This foot carries a kitchen robot arm on a counter; 800 are needed a year. Heights count from the counter and angles from above, with the cable outlet at 90°. Four M10 screws hold it on a Ø156 circle at 45°, 135°, 225° and 315°, two Ø6 dowels locate it on that circle at 35° and 215°, and a 2 mm closing plate lies under it on four M3 screws, same circle, at 58°, 148°, 238° and 328°. On top, at 67.2 mm, sits a Ø117 ring with a Ø88 centring collar 3 mm long, eleven M4 screws on Ø100 every 30°, and a Ø4 dowel in the twelfth place, at 345°. A connector with an M20 × 1.5 thread and Ø26 flange points outward, 24 mm up, its flange 88 mm from the axis. Cables run from it up the middle. The arm tilts the foot with 160 N m and twists it with 157 N m, amid steam and oil.

The ring needs Ø117 and the counter screws a Ø156 circle, so a bell that flares from one to the other carries the load. Its hollow widens downward, so a plain steel core can be drawn out. That suits gravity die casting in A356, with heat treatment, machined seats and paint.

The walls are 5 to 7 mm thick. The top is 13 mm thick, because the M4 threads go 9 mm deep, and it has an Ø88 bore 4 mm deep for the collar.

The bell would cover the counter screws, so each stands in a scallop of 15 mm radius, open outward, with room for washer and key. Tilting toward one screw pulls the opposite one with only 160 / (2 × 0.078) = 1,030 N, and 9 mm of metal stays under the washer. A small dormer gives the connector its flat face. Narrow holes above the dowels let them be knocked out.

The part in CadQuery (millimetres):

```python
"""Base."""

from math import cos, radians, sin, tan
import cadquery as cq

SHOULDER_HEIGHT = 145.2
LEAD = 0.5  # lead-in
STOCK = 1.5  # on the machined faces of castings
BOLTS = 12  # places in the ring's circle: eleven screws and a dowel
PITCH = {2: 0.4, 2.5: 0.45, 3: 0.5, 4: 0.7, 5: 0.8, 6: 1, 10: 1.5}
CLEARANCE = {2.5: 2.9, 3: 3.4, 4: 4.5, 5: 5.5, 6: 6.6, 10: 11}


class LARGE:
    """Base, shoulder and elbow joints."""

    # shell and cap
    mouth = 64
    ring_r, band, ring = 58.5, 6, 8
    # ring and output flange
    pilot_r, ring_bolt_r = 44, 50
    bolt = 4
    ring_screw = 16
    ring_seat, pad = 70, 13


PILOT_BORE = 4
FOOT_R, FOOT_BOLT_R, FOOT_T, BASE_PLATE_T, BASE_WALL = 90, 78, 12, 2, 5.5
BELL = [(89.6, 9), (86.8, 18), (80, 29), (71, 43), (62.8, 58)]  # radius, height
POCKET_R, POCKET_AT, POCKET_FLARE = 15, 74.5, 12
SPOT_FACE = 1
FOOT_DOWEL_AT, PLATE_SCREW_AT = -10, 13  # degrees from a foot bolt
SOCKET_Y, SOCKET_Z, SOCKET_BOSS_R = 88, 24, 19  # the base connector

CORNERS = (45, 135, 225, 315)


def turned(corners):
    """A round piece from the (r, z) corners of its half section."""
    return cq.Workplane("XZ").polyline(corners).close().revolve(360, (0, 0, 0), (0, 1, 0))


def ring_face(s):
    """Where a joint's ring seats on the next casting."""
    return s.mouth + s.band + s.ring


BASE_TOP = SHOULDER_HEIGHT - ring_face(LARGE)


def ring_seat_cut(s):
    """What is machined away for a ring: the face, and the bore of its pilot."""
    z, reach = BASE_TOP, s.ring_r + 5
    return turned([(0, z + 5), (reach, z + 5), (reach, z), (s.pilot_r + LEAD, z), (s.pilot_r, z - LEAD),
                   (s.pilot_r, z - PILOT_BORE), (0, z - PILOT_BORE)])


def bolt_pocket(z0, z1):
    """The scallop round a foot bolt on +x, open outward and widening upward."""
    outlines = []
    for z in (z0, z1):
        r, flare = POCKET_R + (z - FOOT_T) * tan(radians(1.5)), radians(POCKET_FLARE)
        x, y = POCKET_AT - r * sin(flare), r * cos(flare)
        outlines.append(
            cq.Workplane("XY", origin=(0, 0, z))
            .moveTo(x, y)
            .threePointArc((POCKET_AT - r, 0), (x, -y))
            .lineTo(x + 30, -y - 30 * tan(flare))
            .lineTo(x + 30, y + 30 * tan(flare))
            .close()
            .val()
        )
    return cq.Workplane(obj=cq.Solid.makeLoft(outlines, True))


def socket_hood(r, reach, z0):
    """The dormer that carries the base connector."""
    beyond = (
        cq.Workplane("XY", origin=(0, reach, SOCKET_Z))
        .transformed(rotate=(-88, 0, 0))
        .rect(3 * FOOT_R, 3 * FOOT_R)
        .extrude(FOOT_R)
    )
    return (
        cq.Workplane("XZ", origin=(0, LARGE.ring_r - 5, 0))
        .moveTo(r, SOCKET_Z + 1)
        .threePointArc((0, SOCKET_Z + r), (-r, SOCKET_Z + 1))
        .lineTo(-r - 1.3, z0)
        .lineTo(r + 1.3, z0)
        .close()
        .extrude(-FOOT_R)
        .cut(beyond)
    )


def base_outside():
    foot, top = BASE_PLATE_T - STOCK, BASE_TOP + STOCK
    body = (
        cq.Workplane("XZ")
        .moveTo(*BELL[0])
        .spline(BELL[1:] + [(LARGE.ring_r - 0.6, top)], tangents=[(-0.06, 1), (-0.42, 1)], includeCurrent=True)
        .lineTo(0, top)
        .lineTo(0, foot)
        .lineTo(FOOT_R, foot)
        .close()
        .revolve(360, (0, 0, 0), (0, 1, 0))
        .union(socket_hood(SOCKET_BOSS_R, SOCKET_Y + 3, foot))
    )
    pocket = bolt_pocket(FOOT_T, top + 1)
    for a in CORNERS:
        body = body.cut(pocket.rotate((0, 0, 0), (0, 0, 1), a))
    return body


def base_room():
    foot, roof, bore_r = BASE_PLATE_T - STOCK, BASE_TOP - LARGE.pad, LARGE.pilot_r - STOCK
    wall = [(r - BASE_WALL - 0.8, z) for r, z in BELL[1:-1]]
    roof_r = LARGE.ring_r - 0.5
    room = (
        turned([(0, foot), (FOOT_R - BASE_WALL, foot), *wall, (roof_r, roof), (bore_r, roof),
                (bore_r - 0.5, BASE_TOP + STOCK), (0, BASE_TOP + STOCK)])
        .edges("%CIRCLE")
        .filter(lambda e: abs(e.radius() - roof_r) < 0.01)
        .fillet(4)
        .union(socket_hood(SOCKET_BOSS_R - BASE_WALL, SOCKET_Y - 7, foot))
    )
    pad_w = 2 * (POCKET_R + BASE_WALL + 1)
    pad = (
        cq.Workplane("XY", origin=(FOOT_R, 0, foot - 1))
        .slot2D(2 * (FOOT_R - POCKET_AT - 1) + pad_w, pad_w)
        .extrude(BASE_TOP, taper=-1.6)
    )
    for a in CORNERS:
        room = room.cut(pad.rotate((0, 0, 0), (0, 0, 1), a))
    return room


def under(z):
    """A workplane that looks up at the foot; its angles run the other way round."""
    return cq.Workplane(cq.Plane(origin=(0, 0, z), xDir=(1, 0, 0), normal=(0, 0, -1)))


base = (
    base_outside()
    .cut(base_room())
    .cut(cq.Workplane("XY").box(3 * FOOT_R, 3 * FOOT_R, BASE_PLATE_T, centered=(True, True, False)))
    .cut(ring_seat_cut(LARGE))
)

# foot bolts
base = (
    base.copyWorkplane(cq.Workplane("XY", origin=(0, 0, FOOT_T)))
    .polarArray(FOOT_BOLT_R, CORNERS[0], 360, 4)
    .cboreHole(CLEARANCE[10], 21, SPOT_FACE)
)

# foot dowels and their knock-outs
dowel_angle = -(CORNERS[0] + FOOT_DOWEL_AT)
base = base.copyWorkplane(under(BASE_PLATE_T)).polarArray(FOOT_BOLT_R, dowel_angle, 360, 2).hole(6, 6)
base = base.copyWorkplane(under(BASE_PLATE_T + 6)).polarArray(FOOT_BOLT_R, dowel_angle, 360, 2).cskHole(3, 5.8, 90)

# plate screws
base = (
    base.copyWorkplane(under(BASE_PLATE_T))
    .polarArray(FOOT_BOLT_R, -(CORNERS[0] + PLATE_SCREW_AT), 360, 4)
    .cboreHole(3 - PITCH[3], 3, 7, 7 + 2.5 * PITCH[3])
)

# connector
base = (
    base.copyWorkplane(cq.Workplane("ZX", origin=(0, SOCKET_Y + 4, SOCKET_Z)))
    .pushPoints([(0, 0)])
    .cboreHole(20, 28, 4, 12.5)
)

# threads and dowel hole in the face that takes the ring
step = 360 / BOLTS
thread = LARGE.ring_screw - (ring_face(LARGE) - LARGE.ring_seat) + 1.5 * PITCH[LARGE.bolt]
ring_seat = cq.Workplane("XY", origin=(0, 0, BASE_TOP))
base = (
    base.copyWorkplane(ring_seat)
    .polarArray(LARGE.ring_bolt_r, step / 2, 360 - 2 * step, BOLTS - 1)
    .cboreHole(LARGE.bolt - PITCH[LARGE.bolt], LARGE.bolt, thread, thread + 2.5 * PITCH[LARGE.bolt])
)
base = (
    base.copyWorkplane(ring_seat)
    .polarArray(LARGE.ring_bolt_r, -step / 2, 360, 1)
    .cboreHole(LARGE.bolt - 0.2, LARGE.bolt, 1.5 * LARGE.bolt, 1.5 * LARGE.bolt + 1)
)

result = base
```
